A reading stand's board leans back at 56 to 70° to the table, and this part keeps the book from sliding off it. The book weighs up to 3 kg and is up to 50 mm thick. The part is fixed square to the board's face, along the bottom. That face is wood, 330 mm wide, with its grain along the width and its side edges rounded to 3 mm radius. It has three blind holes for 6 mm dowels, 20 mm long, at the middle and 135 mm to either side; each dowel goes 8 mm into the board. The carton leaves 42 mm in front of the face. 2,000 are needed a year, for use indoors.

Half the thickness of the thickest book is 25 mm, so a 35 mm projection carries its centre and still leaves 7 mm in the carton.

A planed pine strip, 12 mm thick, is sawn to 322 mm. That keeps each end 4 mm inside the board's edge, clear of the rounding, so the whole strip lies on flat wood. Its grain runs with the board's, so both swell alike and the joint can be glued all along. With the full 30 N at the tip, the glue line sees 30 × 35 / (322 × 12² / 6) = 0.14 MPa.

The three holes are drilled in a jig, 6.1 mm wide and 12.5 mm deep: 12 mm of dowel and 0.5 mm for glue. They leave almost 3 mm of wood at each side. The two edges at the tip are rounded to 3 mm.

The model, in CadQuery:

```python
"""Ledge. Origin: the middle of the glued face."""

import cadquery as cq

BOARD_W = 330
EDGE_R = 3  # the other edges of the wood are broken by sanding
LEDGE_H = 35
LEDGE_T = 12
LEDGE_INSET = 4
LEDGE_L = BOARD_W - 2 * LEDGE_INSET
DOWEL_L = 20
DOWEL_XS = (-135, 0, 135)
DOWEL_HOLE, DOWEL_IN_BOARD = 6.1, 8
GLUE_ROOM = 0.5  # under the dowels

ledge = (
    cq.Workplane("XY", origin=(0, 0, -LEDGE_H))
    .box(LEDGE_L, LEDGE_T, LEDGE_H, centered=(True, True, False))
    .faces("<Z")
    .edges("|X")
    .fillet(EDGE_R)
    .faces(">Z")
    .workplane(origin=(0, 0, 0))
    .pushPoints([(x, 0) for x in DOWEL_XS])
    .hole(DOWEL_HOLE, DOWEL_L - DOWEL_IN_BOARD + GLUE_ROOM)
)

result = ledge
```
